- Nose of a planetary gearbox: bolts to the machine, carries the output bearings, holds the ring gear. Datum: mounting face, z towards the motor.
- Machine: 80 mm H7 hole; four M6 on a 100 mm circle at 45°; stay inside a 100 mm square.
- Two 47 × 12 bearings at z −0.5 to 11.5 and 13.25 to 25.25, a 1.75 mm DIN 472 circlip between.
- Ring gear: 80 mm outside, face at z 14. Seat bore 70 mm for 10.4 mm, then narrowing to 69.3; shoulder 14.3 mm in.
- Four radial M6 screws at 0/90/180/270°, z 20.75, tips at radius 27.6.
- Four 3 mm spring pins on a 75 mm circle at 45°, 8 mm deep.
- O-ring 66 × 1.5 between screws and grease.
- A 60 mm carrier turns from z 26.
- 100 N m, 200 in a stop; 1,000 N sideways at z −22; 800 N axial.
- Splash, dust; light; 2,000 a year.

Low weight and splash point to anodised 6061-T6. At 2,000 a year I turn it from bar and mill the flange square, with no casting tool to pay for.

The flange is 90 mm square and 10 thick, its corners turned to 120 mm, which leaves 6.4 mm beside the bolt holes at the thinnest. A 3 mm pilot locates it.

The spigot carries the torque together with the screws and pins. Its 70.03 mm land is pressed into the ring by 0.03; that and the screws' grip hold 170 N m by friction, enough for the rated 100 but not for the 200 of a stop. There the four spring pins are needed, which hold up to 470. Beyond the land it steps down to 69.1 mm, and the O-ring groove, 67 mm across, lies there, so the ring passes the screw holes unsqueezed. A 63 mm recess in the end clears the carrier by 1.5 mm all round.

The bearing bore is 46.98 mm for a press fit. The screw holes end 1 mm short of it: 10.5 mm deep from radius 35, against a bore radius of 23.5. That thin wall is the price of radial screws over a bearing. The holes must be drilled flat-bottomed: a common 118° point on the 5 mm drill reaches 1.5 mm deeper and would break into the bore.

The part in build123d (millimetres):

```python
"""Front cover. z = 0 is the mounting face. Names that end in _AT count from the output shaft's tip, at z = -40."""

import math
from build123d import *

EDGE = 0.2  # broken edges at the seams
BREAK = 0.3  # small chamfers
LEAD = 0.5  # lead-in of bores and spigots
TRIM = 0.8  # chamfers of pilot and flange
PRESS = 0.03
BORE_PRESS = 0.02
BODY_D = 80  # neck and ring gear
PILOT_D, PILOT_L = 80, 3  # h7
FLANGE_SQUARE, FLANGE_D, FLANGE_T = 90, 120, 10
MOUNT_CIRCLE, MOUNT_HOLE = 100, 6.5  # four M6 bolts
NECK_L = 4
FLANGE_AT = 40
SPIGOT_D, SPIGOT_LAND, SPIGOT_L = 70, 10.2, 14
FRONT_SPIGOT_D = SPIGOT_D + PRESS
SPIGOT_NOSE_D = 69.1
RECESS_D = 63
FRONT_FLOOR = 11.5
O_GROOVE_D, O_GROOVE_W, O_GROOVE_FROM = 67, 2, 11  # 23% squeeze, 77% fill
RING_PIN_D = 3
RING_PINS, RING_PIN_ANGLE, RING_PIN_CIRCLE = 4, 45, (SPIGOT_D + BODY_D) / 2
RING_PIN_IN_COVER = 8
SCREW_ROW = 6.75  # from each end of the ring gear
SCREW_COUNT = 4
SCREW_D = 6
SCREW_PITCH = 1
SCREW_HOLE = 6.4
SCREW_RELIEF, SCREW_TAP_DEEP, SCREW_DRILL_DEEP = 0.7, 9, 10.5  # in the spigots
BEARING_D = 47
BEARING_W = 12
BORE_CLIP_T, BORE_CLIP_GROOVE, BORE_CLIP_SLOT = 1.75, 49.5, 1.85
SEAT_D = BEARING_D - BORE_PRESS
FRONT_BEARING_AT = 39.5
INNER_BEARING_AT = FRONT_BEARING_AT + BEARING_W + BORE_CLIP_T
FRONT_CLIP_SLOT_AT = INNER_BEARING_AT - (BORE_CLIP_T + BORE_CLIP_SLOT) / 2
INTO_FACE = (Align.CENTER, Align.CENTER, Align.MAX)


def chamfered(corners):
    """Corners (diameter, z) of a turned outline; a third number cuts that corner off by so much."""
    points = []
    for k, (d, z, *size) in enumerate(corners):
        for d1, z1, *_ in (corners[k - 1], corners[(k + 1) % len(corners)]) if size else ():
            share = size[0] / math.hypot((d1 - d) / 2, z1 - z)
            points.append((d + (d1 - d) * share, z + (z1 - z) * share))
        if not size:
            points.append((d, z))
    return points


def half_section(*corners):
    """The sketch that is revolved into a turned piece."""
    with BuildSketch(Plane.XZ) as sketch:
        with BuildLine():
            Polyline([(d / 2, z) for d, z in chamfered(corners)], close=True)
        make_face()
    return sketch.sketch


def band(d0, d1, z, width):
    """The half section of a groove."""
    return half_section((d0, z), (d1, z), (d1, z + width), (d0, z + width))


def around(count, radius, z, offset=0):
    """Places evenly spaced round the axis, whose z looks outward."""
    return [Rot(0, 0, 360 * k / count) * Pos(radius, -offset, z) * Rot(0, 90, 0) for k in range(count)]


def spigot_corners(d, joint, way):
    """A cover's spigot, from its end to the face at z = joint that meets the ring gear."""
    return [(SPIGOT_NOSE_D, joint + way * SPIGOT_L, BREAK), (SPIGOT_NOSE_D, joint + way * (SPIGOT_LAND + LEAD)),
            (d, joint + way * SPIGOT_LAND), (d, joint)]


joint = FLANGE_T + NECK_L
floor, end = joint + FRONT_FLOOR, joint + SPIGOT_L
with BuildPart() as cover:
    with BuildSketch():
        Rectangle(FLANGE_SQUARE, FLANGE_SQUARE)
        Circle(FLANGE_D / 2, mode=Mode.INTERSECT)
    extrude(amount=FLANGE_T)
    chamfer(cover.edges().filter_by(Plane.XY), TRIM)
    revolve(half_section((0, -PILOT_L), (PILOT_D, -PILOT_L, TRIM), (PILOT_D, 0), (BODY_D, FLANGE_T), (BODY_D, joint, EDGE),
                         *reversed(spigot_corners(FRONT_SPIGOT_D, joint, 1)), (RECESS_D, end, BREAK), (RECESS_D, floor), (0, floor)), Axis.Z)
    revolve(half_section((0, -PILOT_L), (SEAT_D + 2 * LEAD, -PILOT_L), (SEAT_D, LEAD - PILOT_L),
                         (SEAT_D, floor - LEAD), (SEAT_D + 2 * LEAD, floor), (0, floor)), Axis.Z, mode=Mode.SUBTRACT)
    revolve(band(0, BORE_CLIP_GROOVE, FRONT_CLIP_SLOT_AT - FLANGE_AT, BORE_CLIP_SLOT), Axis.Z, mode=Mode.SUBTRACT)
    revolve(band(O_GROOVE_D, SPIGOT_D, joint + O_GROOVE_FROM, O_GROOVE_W), Axis.Z, mode=Mode.SUBTRACT)
    with Locations((0, 0, FLANGE_T)), PolarLocations(MOUNT_CIRCLE / 2, 4, 45):
        Hole(MOUNT_HOLE / 2)
    with Locations(around(SCREW_COUNT, SPIGOT_D / 2, joint + SCREW_ROW)):
        CounterBoreHole(SCREW_D / 2, SCREW_HOLE / 2, SCREW_RELIEF, SCREW_TAP_DEEP)
        Cylinder((SCREW_D - SCREW_PITCH) / 2, SCREW_DRILL_DEEP, align=INTO_FACE, mode=Mode.SUBTRACT)
    with Locations((0, 0, joint)), PolarLocations(RING_PIN_CIRCLE / 2, RING_PINS, RING_PIN_ANGLE):
        CounterSinkHole(RING_PIN_D / 2, RING_PIN_D / 2 + BREAK, RING_PIN_IN_COVER, 90)

result = cover.part
```
